This is the visible front between four compartments and their doors on a hospital robot. It closes the gaps round the compartments and takes the doors' seals and locks.

Datum: the middle of the front, x across, y up.

- Frame behind: 30 mm profiles with slots along x = ±316 and y = 0 and ±427, for M6 slot nuts.
- Compartment mouths: 244 x 360 with 12 mm corners, centred on (±171, ±213.5), each with a foam seal that presses on the back.
- Door seals: foam 6 wide, taped to the front 1 mm outside each mouth.
- Lock channels: 304 steel, 32 wide and 395 long, welded behind at (0, ±213.5).
- Door strikes: loops 14 wide and 3 thick at (±24, ±213.5), which enter on an arc about hinges at x = ±365, 31 mm behind the sheet.
- Fixed shells cover the lower corners beyond x = ±286, below y = −418, and stand 25 mm or more in front of the sheet.
- Wiped with disinfectant daily.
- Quantity: 300 a year.

One flat sheet, 662 x 882 mm, covers the whole front, so there are no joints in which dirt collects. It is 1.52 mm 304 stainless, like the channels welded to it, and needs no paint that wiping could wear. Laser cutting makes every opening in one set-up; the sheet is passivated after welding.

The four openings match the compartments' mouths. Fifteen 6.6 mm holes follow the profiles' slots on three sides of each opening, and the welded channel stiffens the fourth, so the foam behind can't bow the sheet far.

Each strike has a slot of 21 x 9 mm, centred at 25.5 instead of 24. This leaves 2 mm toward the middle and 5 mm toward the hinge, the side to which the loop moves as the door opens. Behind the sheet, the channel's side leaves the loop only 1 mm toward the middle. The sheet between the openings is 98 mm wide, room for channel, slots and door seals.

Two notches in the lower corners lie behind the shells, which would clear a full sheet too. They only lay the profiles' slots bare to dirt, and should be left out.

The model, in CadQuery:

```python
"""Face frame."""

import cadquery as cq

T15 = 1.52
CLEAR = {3: 3.4, 4: 4.5, 6: 6.6, 8: 9}  # clearance holes, ISO 273
SIDE_SEAM = 286
PROFILE = 30
FRAME_Y = 316
STOREY = 427
CROSS_Y = 171
OPENING, OPENING_R, OPENING_Y, FACE_SCREW_PITCH = (244, 360), 12, CROSS_Y, (150, 307)
CHANNEL = (32, 30, STOREY - PROFILE - 2)
LATCH = (58, 16, 73)
LATCH_Y = (CHANNEL[0] + LATCH[1]) / 2
STRIKE_SLOT = (21, 9)
STRIKE_SLOT_Y = LATCH_Y + 1.5
SIDES = (-1, 1)


def grid(dx, dy, at=(0, 0)):
    """The corners of a rectangle; a pitch of 0 gives two points."""
    return sorted({(at[0] + i * dx / 2, at[1] + j * dy / 2) for i in SIDES for j in SIDES})


def rounded_blocks(points, size, r):
    """Blocks of the sheet's thickness with rounded corners."""
    return cq.Workplane("XY").pushPoints(points).rect(*size).extrude(T15).edges("|Z").fillet(r)


FACE_HOLES = [(y, k * FACE_SCREW_PITCH[1]) for y in (-FRAME_Y, FRAME_Y) for k in (-1, 0, 1)] + [(n * FACE_SCREW_PITCH[0], k * STOREY) for n in (-1, 0, 1) for k in (-1, 0, 1)]

notches = (
    cq.Workplane("XY")
    .pushPoints(grid(2 * (SIDE_SEAM + PROFILE), 0, (0, -STOREY - PROFILE / 2)))  # these notches lie behind the shells' lower corners
    .rect(2 * PROFILE + 4, 2 * PROFILE)
    .extrude(T15)
)

frame = (
    cq.Workplane("XY")
    .rect(2 * FRAME_Y + PROFILE, 2 * STOREY + PROFILE - 2)
    .extrude(T15)
    .cut(notches)
    .edges("|Z")
    .fillet(3)
    .cut(rounded_blocks(grid(2 * OPENING_Y, STOREY), OPENING, OPENING_R))
    .faces(">Z")
    .workplane(origin=(0, 0, 0))
    .pushPoints(FACE_HOLES)
    .hole(CLEAR[6])
    .cut(rounded_blocks(grid(2 * STRIKE_SLOT_Y, STOREY), STRIKE_SLOT, 2))
)

result = frame
```
